Inside each domed rubber tyre of a sewer crawler, 66 mm across and 15 mm deep, sits a core that joins it to the axle. Measured outward from the tyre's inner face, the axle offers a 22 mm shoulder at 9.6 mm and a 12 mm hexagon from there to 13.2 mm, with an M6 countersunk screw and an 18 mm washer outside; a fixed seal cover behind fills 51.5 mm diameter up to 2 mm and 36 mm up to 9.2 mm, where its outer edge has a 1 mm x 45° chamfer. When the crawler is dragged free, the pipe presses on the tyre at radius 27 mm with 1150 N radially and 1600 N inward; it works in sewage, and 360 are needed a year.

The core has to fit between the dome outside and the seal cover inside, so it is a cone-shaped dish that follows both. It is turned from 316, which stands sewage without a coating that grit would wear off.

The dish is about 2.5 to 2.8 mm thick on its flank. It thickens to 4.4 mm at the 23 mm nose, where the push at radius 27 bends it most. Behind, a 52.5 mm recess and a 35 mm floor clear the fixed cover.

The hexagon is broached through and carries the torque. The washer's seat lies at 13.5, 0.3 beyond the end of the axle, so the screw clamps the hub against the shoulder and not the washer against the axle. Eight 4.5 mm holes on a 44 mm circle let the rubber run through to the back during moulding, so that the tyre is held by its shape as well as by its bond.

The part in CadQuery (millimetres):

```python
"""Wheel hub."""

import math

import cadquery as cq

EDGE = 0.3  # edge break and lead-in
LEAD_IN = 0.5
HEXAGON = 12  # across flats; it drives the wheel
SEAT_STATION = 40.6
COVER_D = 51.5
WHEEL_STATION = 31
WHEEL_DEPTH = 15
HUB_FACE_D = 23
HUB_NOSE = 3  # height over the dish
HUB_ROOT = 2  # the dish thickens by this towards the nose, where a wedged wheel bends it most
HUB_PILOT = 11.8  # drilled before broaching
HUB_RIM = (56, 5)  # diameter and height of the dish that backs the rubber
HUB_DISH_D = 37  # where its cone ends
HUB_RECESS = (COVER_D + 1, 2.8)  # clears the seal cover's flange
HUB_FLOOR = (35, SEAT_STATION - WHEEL_STATION)  # seats on the axle
ANCHORS, ANCHOR_D, ANCHOR_PCD = 8, 4.5, 44  # the rubber runs through these holes into a ring behind the dish
WASHER_D = 18
WASHER_SUNK = 1.5


def corners(rows):
    """The (radius, height) corners of a turned outline, from rows (diameter, height) or (diameter, height, chamfer)."""
    plain = [cq.Vector(row[0] / 2, row[1]) for row in rows]
    points = []
    for k, (row, at) in enumerate(zip(rows, plain)):
        neighbours = (plain[k - 1], plain[(k + 1) % len(plain)])
        points += [at + (other - at).normalized() * row[2] for other in neighbours] if len(row) > 2 else [at]
    return [(point.x, point.y) for point in points]


def hub_rows():
    dish, seat = WHEEL_DEPTH - HUB_NOSE, WHEEL_DEPTH - WASHER_SUNK
    return [
        (HUB_RIM[0], 0), HUB_RIM, (HUB_DISH_D, dish), (HUB_FACE_D, dish + HUB_ROOT), (HUB_FACE_D, WHEEL_DEPTH), (WASHER_D, WHEEL_DEPTH), (WASHER_D, seat),
        (HUB_PILOT, seat), (HUB_PILOT, HUB_FLOOR[1], LEAD_IN), HUB_FLOOR, HUB_RECESS, (HUB_RECESS[0], 0, EDGE),
    ]


hub = cq.Workplane("XZ").polyline(corners(hub_rows())).close().revolve(360, (0, 0, 0), (0, 1, 0))
hexagon = cq.Workplane("XY").polygon(6, HEXAGON / math.cos(math.pi / 6)).extrude(WHEEL_DEPTH)
anchors = cq.Workplane("XY").polarArray(ANCHOR_PCD / 2, 0, 360, ANCHORS).circle(ANCHOR_D / 2).extrude(WHEEL_DEPTH)

result = hub.cut(hexagon).cut(anchors)
```
